Background: the wheel of a push cultivator has eight wire spokes. Four end on a flange at the left of the hub and four on one at the right. This is that flange.

Requirements, from the axle's centre and the wheel's middle plane:
- It is fixed for good to a steel hub tube of 18 mm outside diameter.
- Four 6 mm spokes lie on its outer face, 90° apart, with their undersides 20 mm from the middle plane. Each spoke's straight foot runs from 22 to 43 mm radius and needs at least 10 mm of contact.
- An oil hole in the hub tube, 30 mm from the middle plane, must stay open.
- One spoke may bring in 200 N radially.
- It gets wet and muddy.
- 20,000 are needed a year.

A round pressing in 2.5 mm S355 does this job: blanked, dished, then trimmed and pierced, all in one thickness. It is welded to the tube and the spokes, and powder coated with the wheel.

The 76 mm diameter gives a flat land from about 27 to 38 mm radius, so each foot has 11 mm to be welded on. Inside the land the sheet drops 4 mm towards the wheel's middle to a floor around the hub. That step makes the flange stiffer than a flat disc of the same sheet, where the spokes pull on it off centre. It also keeps the metal well away from the oil hole.

The wall of the dish slopes at about 30° and the inside radii are 5 mm, two thicknesses, so the sheet forms without a sharp draw. The centre hole is 18.2 mm, a sliding fit on the tube before welding.

CAD program (CadQuery, mm):

```python
"""Hub flange. Z = 0 is the face the spokes lie on, 20 mm from the wheel's middle plane; +Z points outward, along the axle."""

import math

import cadquery as cq

FLANGE_D = 76
FLANGE_DISH = 4
FLANGE_FLOOR, FLANGE_RING = 18, 25  # radii at the foot and the top of the dish
HUB_D = 18
FLANGE_HOLE = HUB_D + 0.2
SHEET = 2.5
rim = FLANGE_D / 2
hole = FLANGE_HOLE / 2

low = -FLANGE_DISH - SHEET / 2
slope = math.atan2(FLANGE_DISH, FLANGE_RING - FLANGE_FLOOR)
shift = SHEET / 2 * math.tan(slope / 2)  # keeps the sheet equally thick on the slope

# corners of the sheet's underside and upper side
floor_under = (FLANGE_FLOOR + shift, low - SHEET / 2)
ring_under = (FLANGE_RING + shift, -SHEET)
ring_top = (FLANGE_RING - shift, 0)
floor_top = (FLANGE_FLOOR - shift, low + SHEET / 2)


def corner(point):
    return cq.selectors.NearestToPointSelector((*point, 0))


profile = (
    cq.Sketch()
    .polygon(
        [
            (hole, low - SHEET / 2),
            floor_under,
            ring_under,
            (rim, -SHEET),
            (rim, 0),
            ring_top,
            floor_top,
            (hole, low + SHEET / 2),
            (hole, low - SHEET / 2),
        ]
    )
    # inside of the bends
    .vertices(corner(floor_top) + corner(ring_under))
    .fillet(2 * SHEET)
    .reset()
    # outside of the bends
    .vertices(corner(floor_under) + corner(ring_top))
    .fillet(3 * SHEET)
    .reset()
)

result = cq.Workplane("XZ").placeSketch(profile).revolve(360, (0, 0, 0), (0, 1, 0))
```
